Clamps the swinging body of a milling fixture to its fixed base, at any angle.

- Passes through a washer 2 thick and a cast iron plate 12.7 thick, with a slot 10.5 wide.
- Screws into an M10 thread in the iron body behind the plate, 18 mm deep.
- Must pull 10 kN when tightened with an ordinary 16 mm spanner.
- Carries a short hand bar for snugging: M6 thread 12 long, 7.5 mm shoulder, standing square to the bolt's axis and clear of the washer.
- Slackened and tightened at each change of angle, among oil and chips.
- 2,000 a year.

At 10 kN the M10 thread, with 58 mm² of stress area, sees 172 MPa. C45 carries that and stands repeated tightening. The bolt is turned from hexagon bar 15.875 across flats, which a 16 mm spanner fits, so no flats need milling.

The shank is 30 long. Washer and plate take 14.7, which leaves 15.3 in the body: one and a half diameters of thread in iron, and 2.7 short of the thread's end. Only the last 20 mm is threaded.

The head is 17 high, much taller than a standard one, to hold the bar. An M6 cross hole runs through it 9.5 above the underside. That leaves 5.75 mm between the bar's shoulder and the washer, and 4.5 mm of steel above the hole.

The model, in FreeCAD:

```python
"""Tilt lock bolt."""

import FreeCAD as App
import Part
from FreeCAD import Vector
from math import cos, radians, sin, tan

BOLT_AF = 15.875
BOLT_HEAD = 17
BOLT_D = 10
BOLT_L = 30
BAR_AT = 9.5


def polar(radius, angle):
    return radius * cos(radians(angle)), radius * sin(radians(angle))


def hexagon_head(across, height):
    corners = across / cos(radians(30))
    points = [Vector(*polar(corners / 2, 60 * i), 0) for i in range(6)]
    head = Part.Face(Part.makePolygon(points + points[:1])).extrude(Vector(0, 0, height))
    # A 30 degree cone takes the corners off the top
    cone = Part.makeCone(across / 2 + height / tan(radians(30)), across / 2, height)
    return head.common(cone)


head = hexagon_head(BOLT_AF, BOLT_HEAD)
tip = Part.makeCone(BOLT_D / 2 - 1, BOLT_D / 2, 1, Vector(0, 0, -BOLT_L))
shank = Part.makeCylinder(BOLT_D / 2, BOLT_L - 1, Vector(0, 0, 1 - BOLT_L))
bolt = head.fuse(shank.fuse(tip))

# M6, for the bar
hole = Part.makeCylinder(6 / 2, 2 * BOLT_AF, Vector(0, -BOLT_AF, BAR_AT), Vector(0, 1, 0))
bolt = bolt.cut(hole).removeSplitter()

result = bolt
Part.show(result)
```
